- The owner looks through this pane in a pool cleaner's lid to see whether the filter basket is full. Shut, it also keeps the basket down.
- Datum: centre of the machine at ground level; x toward this side, y along, z up (mm).
- Lid, in ASA, 2.5 thick: the opening has a straight edge at x 87, from y -165 to 165, with corners rounded to 4, and bows out through (118, ±162), (144, ±152), (165, ±122), (176, ±68) and (181, 0).
- Outer face flush with the lid: z 221 at (120, 0), 210 at (120, ±120).
- Screw bosses of the lid, 6.2 across, at x 81.6, y ±76 and ±94.
- Basket handle: top at z 204, centred on x 126, 18 wide and 104 long. Water lifts it with about 11 N.
- Basket lid, under the handle: a closed plate of grey PP, 89 by 163, top at z 160.
- Trapped air must get out.
- Sun and chlorinated water. 24,000 a year.

Clear ABS can be seen through and welds to the lid's ASA, so the joint needs no seal or screws. It weathers less well than ASA, which I accept for the view. A clear pane alone isn't enough: under it lies the basket's own lid, whose grey plate hides the dirt. I ask that lid's designer to mould it in clarified PP without pigment, in the same shape; otherwise the pane doesn't show whether the basket is full. Such PP is slightly hazy, but the dirt of a full basket lies close under the plate.

The pane is 2 mm thick and follows the roof's curve. It fills the opening with 0.4 mm to spare on each side, or 0.8 mm end to end. Pane and opening, both 330 mm long, may each be out by about 0.3 mm, together 0.6 mm; a gap of 0.15 mm a side would leave only 0.3 mm, and some panes wouldn't go in. Round it runs a flange 1.8 mm thick, which reaches 3 mm under the lid and gives the weld its land. The flange is cut away round the four screw bosses.

Two ribs hang from the pane at y ±35, each 20 mm long, and end 0.1 mm above the basket's handle. They share the 11 N, about 5.5 N each. A 3 mm hole near the high inner edge lets air out.

The mould parts along the flange, which also takes the gate, so neither marks the pane. The ribs may: they are 1.3 to 1.5 mm thick at the root, about two thirds to three quarters of the pane, and can leave faint sink lines on its top.

The model, in build123d:

```python
"""Window."""

from functools import cache
from math import radians, tan
from build123d import *

WALL = 2.5
THIN = 2
DRAFT = 0.6
UP = (0, 0, 1)
OUT = (1, 0, 0)
SIDES = (1, -1)
SMALL_BOSS = 6.2
ROOF_AT = (0, 120, 200)
ROOF_Z = [(248, 221, 175), (231, 210, 174), (190, 185, 169)]  # a row for each y, a column for each x
WINDOW_X = 87
WINDOW_EDGE = [(WINDOW_X, 165), (118, 162), (144, 152), (165, 122), (176, 68), (181, 0)]
WINDOW_VENT = (97, 0)
HINGE_Y = 85
ARM_SEAT = 215
ARM_SCREW = (81.6, 9)
BASKET_X = 126
BASKET_Z = 44
BASKET = (76, 150, 114)
HANDLE_H = 46
KEEPER_Y = 35


def slope(angle):
    return tan(radians(angle))


def post(at, way, d, length, draft=DRAFT):
    """A round post or core pin, d across where it starts, that narrows along its way."""
    if not draft:
        return Solid.make_cylinder(d / 2, length, Plane(at, z_dir=way))
    return Solid.make_cone(d / 2, d / 2 - length * slope(draft), length, Plane(at, z_dir=way))


def pad(plane, w, h, length, draft=DRAFT, r=0):
    """A rib or pocket, w by h on its plane, that narrows along the plane's normal."""
    with BuildPart() as feature:
        for z, less in ((0, 0), (length, length * slope(draft))):
            with BuildSketch(plane.offset(z)):
                if r:
                    RectangleRounded(w - 2 * less, h - 2 * less, r - less)
                else:
                    Rectangle(w - 2 * less, h - 2 * less)
        loft(ruled=True)
    return feature.part.solid()


def level(x, y, z, way=UP):
    return Plane((x, y, z), x_dir=OUT, z_dir=way)


@cache
def roof(depth):
    """All below the roof, or below a surface so deep under it: one Bezier patch through the table of heights."""
    reach, squares = 220, [v * v for v in ROOF_AT]
    net = list(zip((1, 0, -1 / 3, 0, 1), (1, -1, 1, -1, 1)))

    def share(i, second, fourth):
        a, b = (s for k, s in enumerate(squares) if k != i)
        return (fourth * reach ** 4 - (a + b) * second * reach ** 2 + a * b) / ((squares[i] - a) * (squares[i] - b))

    def height(u, v):
        return sum(z * share(i, *u) * share(j, *v) for j, row in enumerate(ROOF_Z) for i, z in enumerate(row)) - depth * (1 + 0.2 * u[0] + 0.2 * v[0])

    patch = Face.make_bezier_surface([[(reach * (i / 2 - 1), reach * (j / 2 - 1), height(u, v)) for j, v in enumerate(net)] for i, u in enumerate(net)])
    return Solid.extrude(patch, (0, 0, -200))


@cache
def window_plan(grow):
    """The window's outline, so much larger, from z 150 to above the roof."""
    edge = [(x + (grow * (x - 115) / 66 if x > WINDOW_X else -grow), y * (1 + grow / 160)) for x, y in WINDOW_EDGE]
    with BuildPart() as plan:
        with BuildSketch(Plane.XY.offset(150)) as outline:
            with BuildLine():
                bow = Spline(*edge, *[(x, -y) for x, y in edge[-2::-1]])
                Line(bow @ 1, bow @ 0)
            make_face()
            fillet(outline.vertices(), 4 + grow)
        extrude(amount=110)
    return plan.part


def arm_bosses():
    return [(ARM_SCREW[0], s * HINGE_Y + k * ARM_SCREW[1], ARM_SEAT) for s in SIDES for k in SIDES]


@cache
def make_window():
    with BuildPart() as window:
        add(window_plan(-0.4) & roof(0))  # goes in even if pane and opening are each out by 0.3
        add(window_plan(3) & roof(WALL))  # welding flange
        add([post(at, UP, SMALL_BOSS + 1.2, 30, 0) for at in arm_bosses()], mode=Mode.SUBTRACT)
        add(roof(WALL + 1.8), mode=Mode.SUBTRACT)
        add(window_plan(-2.2) & roof(THIN), mode=Mode.SUBTRACT)
        for s in SIDES:  # they keep the basket down
            add(pad(level(BASKET_X, s * KEEPER_Y, BASKET_Z + BASKET[2] + HANDLE_H + 0.1), 20, 1.2, 20, -DRAFT) & roof(THIN / 2))
        add(post((*WINDOW_VENT, 200), UP, 3, 50, 0), mode=Mode.SUBTRACT)
    return window.part


result = make_window()
```
